The robot's plastic skirt needs fixing points along its lower edge: twelve on each machine, 6,000 a year, all from one part.

The part stands on the steel floor plate, close to its edge. Take the plate's top as zero. The skirt is 3 thick and leans inward by 2° as it rises. At height zero its inner face is 1.7 outside the plate's edge. An M5 screw comes through the skirt at height 24, square to it. Along the robot's sides the skirt is straight; round the ends its radius is 790.

The covers come off for service, so the thread must last. A kick can load one point with 200 N, inward or outward. Dry warehouse, 0 to 45 °C.

Twelve per robot calls for the simplest bracket that will do: a strip of 5 mm S235, 20 wide, laser-cut, folded once and tapped. It is welded to the floor plate and coated with the frame.

The fold is 88° instead of square, so the upright lies flat against the leaning skirt and the screw doesn't bend the plastic. The upright is 34 high, which leaves 10 above the screw. Five millimetres of steel give the M5 thread six turns.

A 200 N pull at the screw bends the foot of the upright with about 200 x 24 = 4,800 N mm. The section of 20 x 5 has 83 mm³, so the stress is 58 MPa.

At 20 wide, the flat face departs from the 790 radius by less than 0.1 mm. The same tab therefore fits sides and ends.

CAD program (OpenSCAD, mm):

```openscad
// Skirt tab.

$fn = 96;

CLEARANCE = 30;
DRAFT = 2;
WALL = 3;
FLOOR_T = 8;
FLOOR_Z = CLEARANCE + FLOOR_T;
TAB_T = 5;
TAB_Z = 62;
TAB_W = 20;
BEND_R = TAB_T;  // inside the bend
HOLE_R = 2.5;

function behind_skirt(z) = [(CLEARANCE - z) * tan(DRAFT) - WALL, z];

function arc(centre, r, from, to, steps = 24) =
    [for (i = [0 : steps])
        let (a = from + (to - from) * i / steps)
        centre + r * [cos(a), sin(a)]];

// The section of the bent sheet, in X and Z.
module folded() {
    outer_r = BEND_R + TAB_T;
    top = behind_skirt(TAB_Z + 10);
    centre = behind_skirt(FLOOR_Z) + outer_r * [-tan(45 + DRAFT / 2), 1];

    polygon(concat(
        [[-32, FLOOR_Z]],
        arc(centre, outer_r, -90, DRAFT),
        [top, top - TAB_T * [cos(DRAFT), sin(DRAFT)]],
        arc(centre, BEND_R, DRAFT, -90),
        [[-32, FLOOR_Z + TAB_T]]
    ));
}

// A place on the skirt, Z pointing out of it.
module skirt_spot(z) {
    translate([(CLEARANCE - z) * tan(DRAFT), 0, z])
        rotate([0, 90 - DRAFT, 0])
            children();
}

// Stands on the floor plate's edge, behind a screw of the skirt.
//
// Z = 0 is the ground, 38 below the plate's top; X = 0 is the skirt's outer face at its lower edge, Z = 30.
module skirt_tab() {
    difference() {
        rotate([90, 0, 0])
            linear_extrude(TAB_W, center = true)
                folded();
        skirt_spot(TAB_Z)
            cylinder(r = HOLE_R, h = 20, center = true);
    }
}

skirt_tab();
```
